Inner half of the dry drive case inside a crawler track; 120 a year.

- Datum: drive axle, X toward the idler, Z across the track from the motor's axis. The other half meets this one at Z = 0.
- Inside: a 22 mm gearmotor along X from 28 to 96.6, with its socket; its mount, 26.4 mm wide and 17.3 high, from X = 15 to 28; the heads of two M2 screws in front of the mount, 3.8 mm wide, to X = 13 at Y = ±9.5; a bevel wheel on the axle within radius 13 and Z = 8.7.
- Axle: 10 mm, in a 19 × 5 mm bearing from Z = 8.8, then a 19 × 4 mm pressure seal from Z = 14.5. A silt lip on the sprocket runs on a 25 mm diameter.
- Sprocket: radius 24.5, from Z = 11.5 outward.
- Belt lugs pass at Y = ±21.9; the idler's rim starts at X = 105.5.
- Wear strips: 1 mm thick, held by the side plates, lie on the case's flanks from X = 27 to 101.
- Side plate: lies at Z = 18, held by M3 screws at X = 34 and 99, Y = ±14.5.
- Cable socket: 11 mm spigot at X = 88, two M2.5 at Y = ±14.5.
- Water at 1.5 MPa outside.

With the joint on the motor's axis, every room opens toward one face. The half can be milled from 6061 bar mostly from two sides, and motor and shaft are simply laid in. The motor room has 3.5 mm corner radii, the mount's groove 1.6 mm.

The body is 39.8 mm high, which leaves about 2 mm to the belt's lugs: 1 mm for the wear strip and 1 mm free. Round the axle it is cut back to Z = 11 for the sprocket, with a 25 mm boss left standing for the silt lip. Bearing and seal sit either side of a thin shoulder.

That cut leaves 2.3 mm of wall over the gear and mount room. As a bare plate of 26.5 × 38 mm it sees 0.47 × 1.5 × 26.5² / 2.3² = 94 MPa, before the boss stiffens it. Behind the motor the wall is 6 mm.

A groove 2 mm wide and 1.15 mm deep takes a 1.5 mm O-ring. Six M2.5 threads and two dowels close the case.

The part in build123d (millimetres):

```python
"""Track housing."""

import math
from collections import namedtuple
from build123d import *

PITCH = {2: 0.4, 2.5: 0.45, 3: 0.5, 4: 0.7, 5: 0.8}
GLAND = {1: (1.4, 0.75), 1.5: (2, 1.15), 2: (2.7, 1.55)}  # O-ring cord: groove width, depth
DRILL_POINT = 140
PRESS = 0.006
SIDES = (1, -1)
PZ = (0, 0, 1)
NZ = (0, 0, -1)
CASE_R, CASE_END, CASE_Z, NECK_Z, NECK_R, BOSS_D, BOSS_Z = 19.9, 103, 18, 11, 25.5, 25, 18.5  # sealed case
GEAR_ROOM_R, GEAR_ROOM_Z, MOTOR_ROOM_Y, MOTOR_ROOM_Z, MOTOR_ROOM_END = 13, 8.7, 11.5, 12, 97
MOUNT_X = 15
MOUNT_T = 13
MOUNT_Y = 13.2
MOUNT_R = 1.6
MOTOR_SCREW_Y = 9.5
SHAFT_BEARING_D = 19
SHAFT_BEARING_Z = 8.8
SHAFT_SEAL_Z = 14.5
CASE_SCREWS = [(x, s * 16.7) for x in (42, 68, 94) for s in SIDES]
CASE_DOWELS = [(50, 16.7), (77, -16.7)]
PLATE_SCREWS = [(x, s * 14.5) for x in (34, 99) for s in SIDES]
TRACK_PORT_X = 88
SOCKET_SPIGOT = 11
SOCKET_SCREW_Y = 14.5
Bore = namedtuple("Bore", "at way d depth through thread pitch ream sink head", defaults=(True, 0, 0, False, 0, None))


def tapped(at, way, m, depth, through=False, pitch=None):
    """A blind thread is drilled two pitches deeper than it is tapped."""
    pitch = pitch or PITCH[m]
    return Bore(at, way, m, depth if through else depth + 2 * pitch, through, depth, pitch)


def reamed(at, way, d, depth, through=False):
    return Bore(at, way, d, depth, through, ream=True)


def pilot(hole):
    """The drill that goes before the tap or reamer."""
    return round((hole.d - hole.pitch) * 20) / 20 if hole.thread else hole.d - 0.2 * hole.ream


def bores(holes):
    for hole in holes:
        r, drill_r = hole.d / 2, pilot(hole) / 2
        if hole.head:
            rim = [(hole.head[0] / 2, 0), (hole.head[0] / 2, hole.head[1]), (r, hole.head[1])]
        else:
            rim = [(hole.sink / 2, 0), (r, hole.sink / 2 - r)] if hole.sink else [(r, 0)]
        if hole.through:
            tip = [(r, hole.depth), (0, hole.depth)]
        else:
            full, end = hole.thread or hole.depth, hole.depth + 0.7 * hole.ream
            tip = [(r, full), (drill_r, full), (drill_r, end), (0, end + drill_r / math.tan(math.radians(DRILL_POINT / 2)))]
        outline = Plane(hole.at, z_dir=hole.way) * Plane.XZ.location * rounded([(0, 0), *rim, *dict.fromkeys(tip)])
        revolve(outline, axis=Axis(hole.at, hole.way), mode=Mode.SUBTRACT)


def rounded(corners):
    """A face through corners (x, y), or (x, y, radius) where they are round."""
    edges, ends = [], []
    for before, here, after in zip(corners[-1:] + corners[:-1], corners, corners[1:] + corners[:1]):
        p = Vector(here[:2])
        if len(here) == 2:
            ends.append((p, None, p))
            continue
        a, b = (Vector(before[:2]) - p).normalized(), (Vector(after[:2]) - p).normalized()
        half = math.radians(a.get_angle(b)) / 2
        back = here[2] / math.tan(half)
        ends.append((p + a * back, p + (a + b).normalized() * (here[2] / math.sin(half) - here[2]), p + b * back))
    for (start, middle, end), (following, _, _) in zip(ends, ends[1:] + ends[:1]):
        if middle:
            edges.append(Edge.make_three_point_arc(start, middle, end))
        if (following - end).length > 1e-6:
            edges.append(Edge.make_line(end, following))
    return Face(Wire(edges))


def oblong(x0, x1, y0, y1, r):
    return rounded([(x0, y0, r), (x1, y0, r), (x1, y1, r), (x0, y1, r)])


def disc(r, at=(0, 0)):
    return Face(Wire.make_circle(r, Plane((*at, 0))))


def grown(face, by):
    return Face(face.outer_wire().offset_2d(by))


def on_z(z):
    return Plane.XY.offset(z)


def pad(face, plane, height, mode=Mode.ADD):
    extrude(plane * face, amount=abs(height), dir=plane.z_dir * math.copysign(1, height), mode=mode)


def pocket(face, plane, height):
    pad(face, plane, height, Mode.SUBTRACT)


def seal_groove(loop, cord, plane, way):
    """Groove for a face O-ring that follows the outline of loop."""
    width, depth = GLAND[cord]
    pocket(Face(grown(loop, width / 2).outer_wire(), [grown(loop, -width / 2).outer_wire()]), plane, way * depth)


CASE_SEAL = rounded([(-15.5, -15.5, 15.5), (30, -15.5, 10), (37, -13.6, 10), (99.2, -13.6, 5.5), (99.2, 13.6, 5.5), (37, 13.6, 10), (30, 15.5, 10), (-15.5, 15.5, 15.5)])
PLATE_TAPS = [tapped((x, y, CASE_Z), NZ, 3, 7) for x, y in PLATE_SCREWS]
TRACK_SOCKET = Bore((TRACK_PORT_X, 0, CASE_Z), NZ, SOCKET_SPIGOT, CASE_Z - MOTOR_ROOM_Z, ream=True, sink=SOCKET_SPIGOT + 0.8)
SOCKET_TAPS = [tapped((TRACK_PORT_X, s * SOCKET_SCREW_Y, CASE_Z), NZ, 2.5, 6.5) for s in SIDES]
BEARING_FLOOR = SHAFT_BEARING_Z + 5.05  # the bearings' outer rings slide into H7 seats, with a little end play
TRACK_HOUSING_HOLES = [*PLATE_TAPS, TRACK_SOCKET, *SOCKET_TAPS, *[tapped((x, y, 0), PZ, 2.5, 6) for x, y in CASE_SCREWS], *[reamed((x, -y, 0), PZ, 2, 5) for x, y in CASE_DOWELS]]


def case_half():
    """What both halves of the sealed drive case have in common; Z = 0 is the joint, on the motor's axis."""
    motor_x, seat_r = MOUNT_X + MOUNT_T, SHAFT_BEARING_D / 2 - PRESS
    with BuildPart() as half:
        pad(rounded([(-CASE_R, -CASE_R, CASE_R), (CASE_END, -CASE_R, 3), (CASE_END, CASE_R, 3), (-CASE_R, CASE_R, CASE_R)]), on_z(0), CASE_Z)
        pocket(disc(NECK_R), on_z(NECK_Z), CASE_Z)  # room for the sprocket
        pad(disc(BOSS_D / 2), on_z(NECK_Z), BOSS_Z - NECK_Z)
        with BuildSketch():  # bevel gears, the mount's groove and the motor
            Circle(GEAR_ROOM_R)
            add(oblong(0, MOUNT_X + 5, -MOTOR_SCREW_Y - 2.5, MOTOR_SCREW_Y + 2.5, 3.5))
            add(rounded([(MOUNT_X + 1, -MOTOR_ROOM_Y), (MOTOR_ROOM_END, -MOTOR_ROOM_Y, 3.5), (MOTOR_ROOM_END, MOTOR_ROOM_Y, 3.5), (MOUNT_X + 1, MOTOR_ROOM_Y)]))
            add(oblong(MOUNT_X - 0.03, motor_x + 0.03, -MOUNT_Y - 0.03, MOUNT_Y + 0.03, MOUNT_R + 0.03))
        extrude(amount=GEAR_ROOM_Z, mode=Mode.SUBTRACT)
        pocket(oblong(motor_x - 0.3, MOTOR_ROOM_END, -MOTOR_ROOM_Y, MOTOR_ROOM_Y, 3.5), on_z(GEAR_ROOM_Z), MOTOR_ROOM_Z - GEAR_ROOM_Z)
        pocket(disc(SHAFT_BEARING_D / 2), on_z(0), BEARING_FLOOR)
        pocket(disc(8.25), on_z(0), BOSS_Z)
        pocket(disc(seat_r), on_z(SHAFT_SEAL_Z), BOSS_Z)
        chamfer([e for e in half.edges().filter_by(GeomType.CIRCLE) if abs(e.radius - seat_r) < 2 * PRESS and round(e.arc_center.Z, 1) in (GEAR_ROOM_Z, BOSS_Z)], 0.3)
        chamfer(half.edges().filter_by(GeomType.CIRCLE).group_by(Axis.Z)[-1].sort_by(SortBy.RADIUS)[-1], 0.3)  # lead-in for the excluder
    return half.part


with BuildPart() as housing:
    add(case_half())
    seal_groove(CASE_SEAL, 1.5, on_z(0), 1)
    bores(TRACK_HOUSING_HOLES)

result = housing.part
```
